This plate closes a wipe warmer's cover from below and warms the wipes. 60,000 a year. z from the table, x and y from the plan's centre, the front at −y; "in" means inside the 235 x 165 mm plan.

- Shell: inner face 2.2 mm in, bosses end at z 93, 2.9 mm screws at (±66, ±71.75), (±110, ±21). Its front recess is 86.9 mm wide, 4.7 mm in; centrally 18.4 mm wide, 5.5 in.
- Body wall: 2.5 mm in, top z 90.
- Tub: mouth 14 mm in, rim z 88, floor z 7.7; pack 80 mm high, 8 N.
- Seal: back 2.8 x 1.6 mm, 12 to 15 mm in, 4 mm high.
- Heat spreader: 164 x 102 x 0.8 mm, opening 68.6 x 78.6, holes 3.8 at x ±76.
- Outlet membrane: underside z 101.5; rim 3 mm, its soft bead 3.75 mm outside a 56 x 66 mm outline, corners 16.
- Strap eyes: 10 x 1.5 mm, 3 mm holes, (±91, ±25).
- Lock tongues: z 83.8 to 86.2, 5.5 to 9.8 mm in, y −7 to 0 locked, 0 to 7 open. Tub slots 4.4 x 15.5 mm at (±109.9, −7.75).

The plate must stay flat and put lugs and hooks in the right place over 230 mm, so I choose ABS for its low shrinkage, injection moulded.

A pan holds the spreader over a 2 mm warm face at z 88.7, which leaves 81 mm for the pack. Two pins locate the spreader. The only hole inside the seal is the outlet: a chimney rises to a shelf for the membrane, with a collar that grips its rim. All eight screws lie outside the seal.

The seal's groove is 3 mm wide, at z 91, so the 4 mm seal closes to 3 mm. The groove's inner wall runs on to z 85 as a collar inside the tub.

Each lock lug has a foot that the tongue overlaps by 6 mm and clears by 1 mm. Its ramp draws the cover down, and a tapered nose finds the tub's slot. Four hooks hold the straps. One slide at each end forms a lug's notch and two hooks. Short lips in the corners centre the cover in the body.

The part in FreeCAD (millimetres):

```python
"""Underplate."""

import math

import FreeCAD as App
import Part
from FreeCAD import Vector

HALF_L, HALF_W = 117.5, 82.5
FLAT, R_SIDE, R_END = 42, 100, 50  # half of the straight front, and the two arcs of each corner
TOP = 119
DRAFT, PLAY = 1, 0.25
GATE_GAP = 0.7  # room for the vestige of the gate on the plate's rear edge
BODY_WALL = 2.5
STROKE = 7
SLIDER_PLAY = 0.2
TONGUE_W = 7
TONGUE_T = 2.4
RAMP = (2.2, 1.5)
LUG_IN, LUG_T, LUG_STEM, LUG_FOOT, LUG_NOSE, LUG_CLEAR = 6.3, 2.6, 7, 4, 3, 1
RIB_DRAFT = 0.55
TUB_WALL = 1.6
TUB_RIM = 88
GASKET_IN = 15
GASKET_W = 3
GASKET_BACK = 1.6
RIB = 1.2
WALL = 2.2
COVER_LEAN = 2
LID_W = 82
CHANNEL_IN = 2.5
CATCH_W = 14
CATCH = 1.3
CATCH_WALL = 1.2
WELL = (56, 66, 16)
WELL_Z = 103
MEMBRANE_T = 1.5
SEAL_H = 3
COLLAR = 3.3
PLATE_Z, PLATE_T, WARM_Z, SPIGOT_Z = 91, 2, 88.7, 85
SIDE_SCREWS, END_SCREWS = (132, 143.5), (220, 42)  # all outside the gasket
CLEAR_D = 3.2
STRAP_Y = 25
STRAP_SPAN = 182
EYE_T = 1.5
HOOK, HOOK_STEM = (7, 7, 1), 3
SPREADER = (164, 102, 30)
DOWEL_X = 76
DOWEL_D = 3
CATCH_SEAT, PLATE_BACK = (CATCH_W + 2, 2 * (CATCH + 0.5), 0.5), HALF_W - WALL - GATE_GAP
RIM_UNDER, SEAT_Z = TUB_RIM - TUB_WALL, WELL_Z - MEMBRANE_T
TONGUE_TOP = RIM_UNDER - SLIDER_PLAY
LUG_TIP, LUG_ROOT = STROKE / 2 - TONGUE_W / 2 - LUG_CLEAR, -STROKE / 2 - TONGUE_W / 2 - 0.5
LUG_W, LUG_SEAT = LUG_TIP - LUG_ROOT + LUG_STEM, TONGUE_TOP - TONGUE_T - SLIDER_PLAY / 2
LUGS = [(x * (HALF_L - LUG_IN - LUG_T / 2), LUG_TIP - LUG_W / 2) for x in (-1, 1)]
SPREADER_Z = WARM_Z + PLATE_T


def tan(degrees):
    return math.tan(math.radians(degrees))


def corners(length, width):
    return [(x * length / 2, y * width / 2) for x in (-1, 1) for y in (-1, 1)]


def grown(size, by):
    return size[0] + 2 * by, size[1] + 2 * by, size[2] + by


PAN, SCREWS = grown(SPREADER, 2), corners(*SIDE_SCREWS) + corners(*END_SCREWS)


def bends(inset):
    """The ends of the two arcs in a corner of the plan, drawn in by inset."""
    side, run = Vector(FLAT, HALF_W - R_SIDE, 0), HALF_L - R_END - FLAT
    way = Vector(run, math.sqrt((R_SIDE - R_END) ** 2 - run**2), 0).normalize()
    b = side + way * (R_SIDE - inset)
    return (FLAT, HALF_W - inset), (b.x, b.y), (HALF_L - inset, side.y + way.y * (R_SIDE - R_END))


def arc(start, end, radius):
    """A level arc that bulges to the left of the way from start to end."""
    chord = end - start
    sagitta = radius - math.sqrt(radius**2 - chord.Length**2 / 4)
    left = Vector(-chord.y, chord.x, 0).normalize()
    return Part.Arc(start, (start + end) * 0.5 + left * sagitta, end).toShape()


def outline(inset, z):
    """The product's plan at height z, drawn in by inset."""
    (ax, ay), (bx, by), (cx, cy) = bends(inset)
    r_side, r_end = R_SIDE - inset, R_END - inset
    steps = [  # end point and radius, 0 for a straight line
        (ax, ay, 0),
        (bx, by, r_side),
        (cx, cy, r_end),
        (cx, -cy, 0),
        (bx, -by, r_end),
        (ax, -ay, r_side),
        (-ax, -ay, 0),
        (-bx, -by, r_side),
        (-cx, -cy, r_end),
        (-cx, cy, 0),
        (-bx, by, r_end),
        (-ax, ay, r_side),
    ]
    edges, start = [], Vector(-ax, ay, z)
    for x, y, radius in steps:
        end = Vector(x, y, z)
        edges.append(arc(start, end, radius) if radius else Part.makeLine(start, end))
        start = end
    return Part.Wire(edges)


def hull(inset, z0, z1, lean):
    """A solid on the plan that leans in from z0 to z1."""
    ends = [outline(inset, z0), outline(inset + abs(z1 - z0) * tan(lean), z1)]
    return Part.makeLoft(ends, True, True)


def rounded(size, z=0):
    """A rectangle of size (x, y, corner radius) at height z."""
    x, y, radius = size
    i, j = x / 2 - radius, y / 2 - radius
    arcs = [
        Part.makeCircle(radius, Vector(cx, cy, z), Vector(0, 0, 1), angle, angle + 90)
        for cx, cy, angle in ((i, j, 0), (-i, j, 90), (-i, -j, 180), (i, -j, 270))
    ]
    edges = []
    for this, following in zip(arcs, arcs[1:] + arcs[:1]):
        edges += [this, Part.makeLine(this.Vertexes[-1].Point, following.Vertexes[0].Point)]
    return Part.Wire(edges)


def pad(size, z0, z1, draft=DRAFT):
    """A block of size (x, y, corner radius) at z0 that narrows toward z1."""
    end = grown(size, -abs(z1 - z0) * tan(draft))
    return Part.makeLoft([rounded(size, z0), rounded(end, z1)], True, True)


def blend(part, z, radius, size, at=(0, 0)):
    """Rounds the edges at height z that are centred within size (x, y) round a point."""
    x, y = at
    room = App.BoundBox(
        x - size[0] / 2, y - size[1] / 2, z - 0.01,
        x + size[0] / 2, y + size[1] / 2, z + 0.01,
    )
    return part.makeFillet(radius, [edge for edge in part.Edges if room.isInside(edge.CenterOfMass)])


def mirrored(shape, *normals):
    """A shape together with its images across the planes through the origin with these normals."""
    for normal in normals:
        shape = shape.fuse(shape.mirror(Vector(0, 0, 0), normal))
    return shape


def lug_notches(length):
    """The room for a tongue in each lock lug, over a ramped foot."""
    run, rise = RAMP
    x = HALF_L - LUG_IN - LUG_T - 0.5
    profile = Part.makePolygon([
        Vector(x, LUG_ROOT, LUG_SEAT),
        Vector(x, LUG_TIP - run, LUG_SEAT),
        Vector(x, LUG_TIP + run, LUG_SEAT - 2 * rise),
        Vector(x, LUG_TIP + run, PLATE_Z - 1),
        Vector(x, LUG_ROOT, PLATE_Z - 1),
        Vector(x, LUG_ROOT, LUG_SEAT),
    ])
    return mirrored(Part.Face(profile).extrude(Vector(length, 0, 0)), Vector(1, 0, 0))


def hook_necks(length):
    """The room for a strap's eye round the stem of each hook, and on outward through the spigot."""
    wide, high, flare = HOOK[1] + 1, EYE_T + 0.4, 2 * length * tan(RIB_DRAFT)
    stem = Part.Face(rounded((HOOK_STEM + 2, HOOK_STEM, 1))).extrude(Vector(0, 0, PLATE_Z))
    stem = stem.translated(Vector(STRAP_SPAN / 2 - 1, STRAP_Y, 0))
    start, middle = (STRAP_SPAN - HOOK_STEM) / 2, WARM_Z - EYE_T / 2
    ends = []
    for x, more in ((start, 0), (start + length, flare)):
        y, z = (wide + more) / 2, (high + more) / 2
        ends.append(Part.makePolygon([
            Vector(x, STRAP_Y + i * y, middle + j * z)
            for i, j in ((-1, -1), (1, -1), (1, 1), (-1, 1), (-1, -1))
        ]))
    neck = Part.makeLoft(ends, True, True).cut(stem)
    return mirrored(neck, Vector(0, 1, 0), Vector(1, 0, 0))


# Closes the cover from below; its warm face has no hole but the outlet
top = PLATE_Z + PLATE_T

# centre the cover in the body's corners
lip_in = BODY_WALL + PLAY
a, b, c = [Vector(x, y, PLATE_Z) for x, y in bends(lip_in)]
lip_path = Part.Wire([arc(a, b, R_SIDE - lip_in), arc(b, c, R_END - lip_in)])
lip_profile = Part.makePolygon([
    a + Vector(0, y, z)
    for y, z in ((0, 0), (0, -1), (-1.2, -2.5), (-1.6, -2.5), (-1.65, 0), (0, 0))
])
lips = lip_path.makePipeShell([lip_profile], True, False)
lips = lips.cut(Part.makeBox(LID_W + 14, 2 * HALF_W, TOP, Vector(-LID_W / 2 - 7, -HALF_W, 0)))
lips = lips.cut(Part.makeBox(2 * HALF_L, 2 * STRAP_Y + 14, TOP, Vector(-HALF_L, -STRAP_Y - 7, 0)))
lips = mirrored(lips, Vector(1, 0, 0), Vector(0, 1, 0))

part = hull(WALL + PLAY, PLATE_Z, top, COVER_LEAN)
# the gated rear edge stands off the shell
part = part.cut(Part.makeBox(2 * HALF_L, HALF_W, PLATE_T, Vector(-HALF_L, PLATE_BACK, PLATE_Z)))
part = part.fuse(lips)
# clears the lid's channel
channel_w, channel_in = LID_W + 2 * (WALL + 2 * PLAY), CHANNEL_IN + WALL + 0.35
part = part.cut(
    Part.makeBox(channel_w, 2 * channel_in, PLATE_T, Vector(-channel_w / 2, -HALF_W - channel_in, PLATE_Z))
)
# clears the wall behind the lid's catch
catch_room = Part.Face(rounded(grown(CATCH_SEAT, CATCH_WALL + 0.35), PLATE_Z)).extrude(Vector(0, 0, PLATE_T))
part = part.cut(catch_room.translated(Vector(0, CHANNEL_IN - HALF_W, 0)))
for inset, z in ((GASKET_IN - GASKET_W - RIB, PLATE_Z - GASKET_BACK), (GASKET_IN, SPIGOT_Z)):  # the gasket's groove
    part = part.fuse(hull(inset, PLATE_Z, z, DRAFT)).cut(hull(inset + RIB, PLATE_Z, z, -DRAFT))

# the warm face, level with the hooks
warm = grown(PAN, PLATE_T)
part = part.fuse(blend(pad(warm, PLATE_Z, WARM_Z, 3), WARM_Z, 1.5, warm))
part = part.cut(blend(pad(PAN, top, SPREADER_Z, 3), SPREADER_Z, 0.8, PAN))

# outlet chimney, with a shelf and a collar for the membrane
part = part.fuse(pad(grown(WELL, COLLAR + PLATE_T + 0.1), SPREADER_Z, WELL_Z + SEAL_H))
part = blend(part, SPREADER_Z, 0.5, grown(WELL, 10))
part = part.cut(pad(grown(WELL, COLLAR + 0.1), WARM_Z, SEAT_Z - PLATE_T))
part = blend(part, WARM_Z, 1, grown(WELL, 10))
part = part.cut(pad(grown(WELL, -1.5), SEAT_Z - PLATE_T, SEAT_Z))
part = part.cut(pad(grown(WELL, COLLAR), SEAT_Z, WELL_Z + SEAL_H, -DRAFT))
rim = max(part.Faces, key=lambda face: face.CenterOfMass.z)
part = part.makeFillet(0.6, min(rim.Wires, key=lambda wire: wire.Length).Edges)

screw_r = (CLEAR_D + 0.2) / 2
for x, y in SCREWS:
    part = part.cut(Part.makeCone(screw_r, screw_r - PLATE_T * tan(DRAFT), PLATE_T, Vector(x, y, PLATE_Z)))
for x, y in corners(STRAP_SPAN - HOOK_STEM + HOOK[0], 2 * STRAP_Y):  # hooks for the straps
    part = part.fuse(pad(HOOK, PLATE_Z, SPIGOT_Z, 0.6).translated(Vector(x, y, 0)))
    part = part.cut(pad(grown(HOOK, -0.8), top, PLATE_Z + 0.1).translated(Vector(x, y, 0)))
part = part.cut(hook_necks(2 * HOOK[0]))
for x in (-DOWEL_X, DOWEL_X):
    part = part.fuse(Part.makeCone(DOWEL_D / 2, DOWEL_D / 2 - 2 * tan(DRAFT), 2, Vector(x, 0, SPREADER_Z)))

# lock lugs, with noses that find the tub's slots
foot = LUG_SEAT - LUG_FOOT
lug_size = (LUG_T, LUG_W, 0.4)
lug_end = grown(lug_size, -(PLATE_Z - foot) * tan(0.6))
nose = Part.makeLoft([rounded(lug_end, foot), rounded((1, LUG_W - 4, 0.3), foot - LUG_NOSE)], True, True)
lug = pad(lug_size, PLATE_Z, foot, 0.6).fuse(nose)
for x, y in LUGS:
    part = part.fuse(lug.translated(Vector(x, y, 0)))
    part = blend(part, PLATE_Z, 0.6, (LUG_T + 1, LUG_W + 1), (x, y))
part = part.cut(lug_notches(LUG_T + 1))

result = part.removeSplitter()
Part.show(result)
```
